Inside a servo motor, two 1.1 mm wires from the winding's thermal switches have to get past a brake, and this piece keeps them away from its moving plates. They rise from a circuit board 2.6 mm apart, centred on a line parallel to the shaft and 36.7 mm from it. At 41.4 mm above the board they end in a round socket of 7 mm, with a tail 3.9 mm across and 4 mm long that needs a seat. The passage through the brake is 9.5 mm wide and its floor lies 4.7 mm from the line. Resin sets 2 mm deep round the foot, and the winding beside it can reach 150 °C. The yearly need is 12,000.

Nothing here changes along the length, so a plain tube does the job, and a sawn length of stock saves a mould. It is glass-fabric phenolic laminate, which insulates and keeps its stiffness at 150 °C.

The 4 mm bore clears the two wires, which span 3.7 mm, and takes the socket's 3.9 mm tail with room for glue. Outside it is 7 mm, flush with the socket. That gives a 1.5 mm wall and leaves 1.2 mm to the floor of the passage. The length of 41.4 mm puts the socket at its height when the tube stands on the board, so the saw cut is one size to watch. The bore is the other: the tail has only 0.1 mm of play in it, so stock with a bore under 4 mm is reamed to size.

The model, in FreeCAD:

```python
"""Sensor duct."""

import FreeCAD as App
import Part
from FreeCAD import Vector

REAR_BEARING_AT = 176
WAVE_H = 2
ROUND_SOCKET = (7, 7)
ROUND_TAIL = (4, 4)
LAMINATIONS, LAMINATION_T = 218, 0.35
STACK_AT, STACK_L = 36, LAMINATIONS * LAMINATION_T
STACK_END_AT = STACK_AT + STACK_L
CAP_OUTER = (19, 16.8)
RING_T = 2
RING_AT = STACK_END_AT + CAP_OUTER[1]
BRAKE_PILOT_H = 1.5
BRAKE_BACK_AT = REAR_BEARING_AT - WAVE_H - BRAKE_PILOT_H  # the wave washer sits on the brake's pilot
DUCT_L = BRAKE_BACK_AT - RING_AT - RING_T

bore = ROUND_TAIL[0]
outside = ROUND_SOCKET[0]
length = DUCT_L

ring = Part.makeCylinder(outside / 2, length).cut(Part.makeCylinder(bore / 2, length))

result = ring
Part.show(result)
```
